Four of these, two turned over, grip a transformer's yokes from front and rear and hold its three coils endwise; 1600 are needed a year. Measured out from the insulated yoke face and along from the middle, M12 tie rods to the opposite clamp pass at 29 and ±420 mm, stand bolts (M12) at 36 and ±362 and ±468 mm, and yoke bearer bolts (M10) at 36 and 0 and ±270 mm, while M12 studs cross beyond the yoke at ±345 mm, 30 and 60 mm from its outer edge. The coils, at 270 mm pitch, press through blocks on a face 90 mm from that edge, with up to 2.5 kN a coil when hot; their outer windings lie 86 to 126 mm out, blocks stand at least 51 mm from each coil's middle, and air must reach ducts 72 to 82 and 101 to 111 mm out. M8 bolts earth the windings' shields at 36 and -305, -35 and 235 mm, through the flange toward the coils (plus is to the right, seen from outside with this flange on top), and the core at 36 and 210 mm, through the other flange; a bonding lead between lower and upper clamps is bolted (M8) to the web at 465 mm to either side, 45 mm from the yoke's outer edge. Two 5 mm ribs, welded in at ±392 mm, tie the flanges to the web beside the tie rods, which would overload the bare flange. The upper clamps also have lifting ears welded on, and the lower front one three brackets for the terminals' rail.

The clamp must squeeze a yoke, carry coil blocks far out from it and let air past. A channel bent from laser-cut 5 mm S235 gives a flat web for the yoke and a flange for each set of bolts. It is powder-coated once the ribs, ears and brackets are welded on, and masked where the earth leads, the stand heads and the studs' washers touch it, since the earth path runs through all three.

- **One wide flange.** It reaches 122 mm out over the middle 820 mm, under the outer windings. At the other flange's 58 mm, it would end 28 mm short of them.
- **Three notches, 100 mm wide.** They cut the wide flange back to 58 mm at each coil's middle and open the way to the two outer ducts. The blocks bear on the tongues beside them.
- **1000 mm long.** The last stand bolts, at ±468 mm, keep 32 mm to the ends.
- **One pattern for all four.** Upper clamps are turned over, and leave some holes empty.

Stress when hot is estimated at 160 MPa against a yield of 235, still to be tested.

CAD program (FreeCAD, mm):

```python
"""Core clamp. As it lies on the lower yoke; the upper ones are turned over. Its wide flange backs the coil blocks, and is notched under the ducts."""

import FreeCAD as App
import Part
from FreeCAD import Vector

PLATE = 5
STACK = 152
LEG_PITCH = 270
LEG_YS = (-LEG_PITCH, 0, LEG_PITCH)
LINER = 2
CLAMP_LENGTH, CLAMP_HEIGHT, CLAMP_FLANGE = 1000, 90, 58
SHELF_X, SHELF_LENGTH, SHELF_NOTCH, SHELF_CORNER = 200, 820, 100, 10  # toward the coils the flange reaches out under the primaries
CLAMP_X = STACK / 2 + LINER
STUD_ZS, TIE_ROD_X, FLANGE_HOLE_X = (30, 60), 107, 114
STUD_Y = 345
TIE_ROD_Y = 420
STAND_BOLT_YS = (362, 468)
SHIELD_BOLT_Y = 35
TUCK_Y = 210
BOND_Y = 465
CLEAR = {8: 9, 10: 11, 12: 13.5}
BOTH = (-1, 1)


def rounded(x, z, height, radius):
    """Block as long as the clamp, with its two long edges at x rounded."""
    block = Part.makeBox(CLAMP_FLANGE, CLAMP_LENGTH, height, Vector(x, -CLAMP_LENGTH / 2, z))
    edges = [e for e in block.Edges if abs(e.CenterOfMass.x - x) < 0.01 and e.Length > CLAMP_LENGTH / 2]
    return block.makeFillet(radius, edges)


def holes(points, size, axis=Vector(0, 0, 1)):
    """Clearance holes through one plate, from its lower side along the axis."""
    return [Part.makeCylinder(CLEAR[size] / 2, PLATE, point, axis) for point in points]


row, reach = FLANGE_HOLE_X - CLAMP_X, SHELF_X - CLAMP_X
under = CLAMP_HEIGHT - PLATE

# bent sheet, with an inside radius of its own thickness
channel = rounded(0, 0, CLAMP_HEIGHT, 2 * PLATE).cut(rounded(PLATE, PLATE, CLAMP_HEIGHT - 2 * PLATE, PLATE))

shelf = Part.makeBox(reach - 2 * PLATE, SHELF_LENGTH, PLATE, Vector(2 * PLATE, -SHELF_LENGTH / 2, under))
shelf = shelf.cut([
    Part.makeBox(2 * (reach - CLAMP_FLANGE), SHELF_NOTCH, PLATE, Vector(CLAMP_FLANGE, y - SHELF_NOTCH / 2, under))
    for y in LEG_YS
])
shelf = shelf.makeFillet(SHELF_CORNER, [e for e in shelf.Edges if e.BoundBox.ZLength > PLATE / 2])
clamp = channel.fuse(shelf).removeSplitter()

# yoke studs and the bonding lead
along_x = Vector(1, 0, 0)
drills = holes([Vector(0, s * STUD_Y, z) for s in BOTH for z in STUD_ZS], 12, along_x)
drills += holes([Vector(0, s * BOND_Y, CLAMP_HEIGHT / 2) for s in BOTH], 8, along_x)

# tie rods, and the earth bolts of the shields
drills += holes([Vector(TIE_ROD_X - CLAMP_X, s * TIE_ROD_Y, under) for s in BOTH], 12)
drills += holes([Vector(row, y - SHIELD_BOLT_Y, under) for y in LEG_YS], 8)

# stands, yoke bearers and the core's earth bolt
for ys, size in (([s * y for s in BOTH for y in STAND_BOLT_YS], 12), (LEG_YS, 10), ([TUCK_Y], 8)):
    drills += holes([Vector(row, y, 0) for y in ys], size)

result = clamp.cut(drills)
Part.show(result)
```
